Modules drop onto a robot's deck over two pins. A round bush takes the 10 mm pin. This part takes the 8 mm pin, 236 mm away along the line between them, and must stop the module from turning without fighting the spacing, which may be out by a few tenths.

The deck is 4 mm aluminium with a 16 mm hole, countersunk at 90° to 20 mm; the top must stay flush. Below the deck a space 30 mm across and 15 mm high is free. The pin reaches up to 7 mm below the deck's surface. In an emergency stop a 50 kg module pushes on it with about 210 N, square to the line between the pins. Rainwater must not pass through, and the pin goes in and out for years. Quantity: 25 a year.

One direction has to be tight and the other loose, so the pin gets a slot: 8.05 mm wide and 9.05 long, with its length along the line between the pins. That gives about half a millimetre of float each way. It is 8 mm deep, and a 0.5 mm chamfer leads the pin in.

The body is turned from 303 stainless, which resists rust in a wet hole and machines well; the slot is milled afterwards. The pin bears on the slot's flat side along a line, 6.5 mm long below the chamfer. At 210 N a steel pin presses there with about 530 MPa at the peak and 420 MPa on average. 303 yields at about 240 MPa and takes a real dent only near three times that, so a hard stop leaves a faint line at most, and wear decides, not strength.

The bush is 13 mm long in all, and its M16 x 1.5 thread takes a nut below the deck. The 45° head, 19.4 mm wide, sits flush in the countersink. The slot ends 5 mm above the bottom, so no water passes through the bush itself; its head is bedded in sealant, or water would creep round it and down the thread. A round head can turn, so a key that fills the slot, 8 x 9 mm with round ends, holds it in line to about 3° while the nut is tightened. A flat blade won't do: the slot is only 1 mm longer than wide, and a 9 mm blade swings about 17° each way in it.

The model, in build123d:

```python
"""Slotted bush."""

from functools import cache
from build123d import *

LEAD = 0.5
BUSH_BORE, BUSH_SLOT = (10.05, 8), (8.05, 1)  # a bore for a 10 mm pin and a slot along x for an 8 mm one, so that a module fits one way round only
BUSH, BUSH_HEAD, BUSH_RELIEF = (16, 13), 20, (13.7, -4.5, -2)  # M16 x 1.5, countersunk


def outline(points, plane=Plane.XY, edge=fillet):
    """A closed outline; a third number rounds that corner."""
    with BuildSketch() as sketch:
        Polygon(*[p[:2] for p in points], align=None)
        for x, y, size in (p for p in points if len(p) == 3):
            edge(sketch.vertices().sort_by_distance((x, y, 0))[0], size)
    face = sketch.face()
    return plane * (face if face.normal_at().Z > 0 else -face)


def section(*points):
    """Half the section of a round piece, as (radius, z); a third number chamfers that corner."""
    return outline(points, Plane.XZ, chamfer)


def bush_outside():
    (d, length), (relief, z0, z1), head = BUSH, BUSH_RELIEF, BUSH_HEAD / 2 - 0.3
    return [(0, -length), (d / 2, -length, 1), (d / 2, z0), (relief / 2, z0), (relief / 2, z1), (d / 2, z1), (head, -0.3), (head, 0)]


def bush_slot_plan():
    with BuildSketch() as plan:
        SlotCenterToCenter(BUSH_SLOT[1], BUSH_SLOT[0])
    return plan.sketch


@cache
def make_slotted_bush():
    """A key that fills the slot holds it in line with the other bush while its nut is tightened."""
    with BuildPart() as bush:
        revolve(section(*bush_outside(), (0, 0)), Axis.Z)
        extrude(bush_slot_plan(), -BUSH_BORE[1], mode=Mode.SUBTRACT)
        chamfer(bush.faces().sort_by(Axis.Z)[-1].inner_wires()[0].edges(), LEAD)
    return bush.part


result = make_slotted_bush()
```
